One pin design is to serve twice in a spring-driven switch mechanism: as the shaft of the rotor and as its crank pin. That makes 6,000 a year.

Heights in mm from the inner face of the lower side plate:
- Side plates, 4 thick, inner faces at 0 and 62. They have 10.15 bores for the shaft and 10.6 wide curved slots for the crank pin.
- Two drive plates at 0.3–4.3 and 57.7–61.7, with 10.00 holes. They must be held apart and locked to both pins.
- A toothed sector at 4.5–12.5, which turns on the shaft in a 14.1 bore. The crank pin passes through its 15.2 wide curved slot and drives it.
- A guide bar, 4 thick, centred at 39.5. Its fork, 10.6 wide, straddles the crank pin and must stay at that height.

The main spring bears on the crank pin at 39.5, through a washer with a 19 bore, with up to 1,370 N. Greased, indoors.

The two drive plates set the form: a 14 mm shoulder, 53.4 mm long, spaces them, and 10.04 mm ends press into their 10.00 mm holes. On the shaft, the same ends turn in the side plates' bores with about 0.1 mm of play. The pin is 72 mm long overall. The shoulder also fits the sector's bore and slot.

A groove 4.3 mm wide and 10 mm in diameter keeps the guide's fork at its height. The shaft does not need it, but one part number is simpler than two.

The groove is the weak section. The washer's 19 bore spans it, so the spring presses on the shoulder at least 9.5 mm to either side, with 685 N each. With the drive plates' middles 57.4 mm apart, the lower plate takes 1,370 × 20.2 / 57.4 = 482 N. The moment at the groove's lower edge is then at most 482 × 35.05 − 685 × 7.35 = 11,900 N mm, or 121 MPa on 10 mm. C45 carries that without hardening.

It is turned from bright bar, one end at a time, chamfered for pressing in, and zinc-plated.

CAD program (build123d, mm):

```python
"""Rotor pin."""

from contextlib import contextmanager
from build123d import *

PLAY = 0.3
SIDE_Z, SIDE_T, DRIVE_T, SPRING_Z = (113, 175), 4, 4, 152.5  # SIDE_Z: the inner faces of the side plates
JOURNAL = 10
SHOULDER = 14
DRIVE_Z = (SIDE_Z[0] + PLAY, SIDE_Z[1] - PLAY - DRIVE_T)
AXLE_Z = (SIDE_Z[0] - SIDE_T - 1, SIDE_Z[1] + SIDE_T + 1)
GUIDE_Z = (SPRING_Z - DRIVE_T / 2 - 0.15, SPRING_Z + DRIVE_T / 2 + 0.15)
PRESS = 0.04
PLANES = {"X": Plane.YZ, "Y": Plane.XZ, "Z": Plane.XY}
OUT = Mode.SUBTRACT


@contextmanager
def pad(axis, start, end, lean=0, mode=Mode.ADD, within=None, root=0, nose=0):
    """Extrudes the sketch of its block along an axis; with lean (draft) it narrows from start to end.
    root is the radius in which it meets the piece, nose the radius round its end."""
    way = getattr(Axis, axis).direction
    with BuildSketch(Plane(way * start, PLANES[axis].x_dir, PLANES[axis].z_dir), mode=Mode.PRIVATE) as drawn:
        yield
    bodies = [Solid.extrude(face, way * (end - start)) for face in drawn.sketch.faces()]
    if lean:
        neutral = Plane(way * start, z_dir=way * (end - start))
        bodies = [b.draft([f for f in b.faces() if abs(f.normal_at().dot(way)) < 0.5], neutral, lean) for b in bodies]
    if nose:
        bodies = [b.fillet(nose, b.faces().sort_by(Axis((0, 0, 0), way * (end - start)))[-1].edges()) for b in bodies]
    add([b & within for b in bodies] if within else bodies, mode=mode)
    if root:
        round_root(root)


def round_root(radius):
    """Fillets the inside corners that the last feature made."""
    new, normals = set(edges(Select.LAST)), {}
    for face in faces():
        for edge in (e for e in face.edges() if e in new):
            normals.setdefault(edge, []).append(face.normal_at(edge @ 0.5))
    fillet([edge for edge, sides in normals.items() if sides[0].cross(sides[-1]).dot(edge % 0.5) < -0.5], radius)


def pocket(axis, start, end, lean=0, nose=0):
    return pad(axis, start, end, lean, OUT, nose=nose)


def axle(journal, start, end):
    with BuildPart() as body:
        with pad("Z", *AXLE_Z):
            Circle(journal / 2)
        chamfer(body.edges().filter_by(GeomType.CIRCLE), 0.5)
        with pad("Z", start, end):
            Circle(SHOULDER / 2)
    return body.part


with BuildPart() as pin:
    add(axle(JOURNAL + PRESS, DRIVE_Z[0] + DRIVE_T, DRIVE_Z[1]))
    with pocket("Z", *GUIDE_Z):
        Circle(SHOULDER)
        Circle(JOURNAL / 2, mode=OUT)

result = pin.part
```
